This part holds a fibre plug in line with a light sensor at the top of an optical power meter. z runs outward along the port's axis from the front of the mounting panel. Millimetres.

- Panel with earthed bracket: 2 thick together, hole 8.2 across with flats 7.3 apart. An M8 x 0.75 nut, 2 thick, goes on behind.
- The port must not turn in the panel, and must conduct to earth.
- Bought split sleeve, 3.2 outside, 5 long, which centres the 2.5 ferrule. It must float but stay in.
- Sensor holder, 6 diameter, pressed in from behind. Its front, at z 1.8, is the ferrule's stop.
- A removable FC barrel screws on with an M11 x 0.5 inside thread; above that its bore is 4.6.
- With the barrel off, an SC ferrule standing only 1.5 out of its housing must still reach the stop.
- Plugs are pulled out by hand against a sleeve grip of up to 6 N.
- 30,000 a year.

Fine threads, a sliding fit for the sleeve and an earth path point to brass turned from bar, then nickel plated.

The SC plug fixes the boss height. Its top is at z 3.0, only 1.2 mm above the stop, so a ferrule that stands out 1.5 mm arrives with 0.3 mm to spare. The boss carries the M11 x 0.5 thread for the barrel.

Above it a 4.4 mm nose passes through the barrel's 4.6 mm bore and ends at z 7.5. Its 3.3 mm bore lets the sleeve float, and a lip with a 2.6 mm chamfered mouth keeps it from coming out. Between lip and sensor holder there is 5.2 mm for the 5 mm sleeve.

Behind the panel face, the M8 x 0.75 shank is 5 mm long: panel and nut take 4 mm. Flats 7.2 mm apart stop it turning. The 6 mm rear bore ends in a shoulder at the stop's height, against which the holder is pressed.

The model, in FreeCAD:

```python
"""Meter receptacle. The split sleeve floats in its nose, between the lip and the diode holder."""

import FreeCAD as App
import Part
from FreeCAD import Vector

FERRULE_STOP = 1.8
NOSE_D = 4.4
NOSE_TOP = 7.5
NOSE_LIP = 0.5
NOSE_MOUTH = 2.6
BOSS_THREAD = 11
BOSS_TOP = FERRULE_STOP + 1.2
SHANK_D = 8
SHANK = 5
SHANK_FLATS = 7.2
SHANK_BORE = 6
LEAD_IN = 0.3
SLEEVE_BORE = 3.3


def turned(*profile):
    points = [Vector(d / 2, 0, z) for d, z in profile]
    face = Part.Face(Part.makePolygon(points + points[:1]))
    return face.revolve(Vector(0, 0, 0), Vector(0, 0, 1), 360)


def receptacle(*front):
    """A threaded shank with flats, and a threaded boss for the FC barrel; front: the profile from the boss's top to the seat in the bore."""
    c = LEAD_IN
    body = turned((SHANK_BORE, FERRULE_STOP), (SHANK_BORE, -SHANK), (SHANK_D - 2 * c, -SHANK), (SHANK_D, c - SHANK), (SHANK_D, 0), (BOSS_THREAD, 0),
                  (BOSS_THREAD, BOSS_TOP - c), (BOSS_THREAD - 2 * c, BOSS_TOP), *front)
    flats = [
        Part.makeBox(20, 10 - SHANK_FLATS / 2, 10, Vector(-10, y, -10))
        for y in (SHANK_FLATS / 2, -10)
    ]
    return body.cut(flats).removeSplitter()


c, lip = LEAD_IN / 2, NOSE_TOP - NOSE_LIP

result = receptacle((NOSE_D, BOSS_TOP), (NOSE_D, NOSE_TOP - c), (NOSE_D - 2 * c, NOSE_TOP), (NOSE_MOUTH + 4 * c, NOSE_TOP), (NOSE_MOUTH, NOSE_TOP - 2 * c),
                    (NOSE_MOUTH, lip), (SLEEVE_BORE, lip), (SLEEVE_BORE, FERRULE_STOP))
Part.show(result)
```
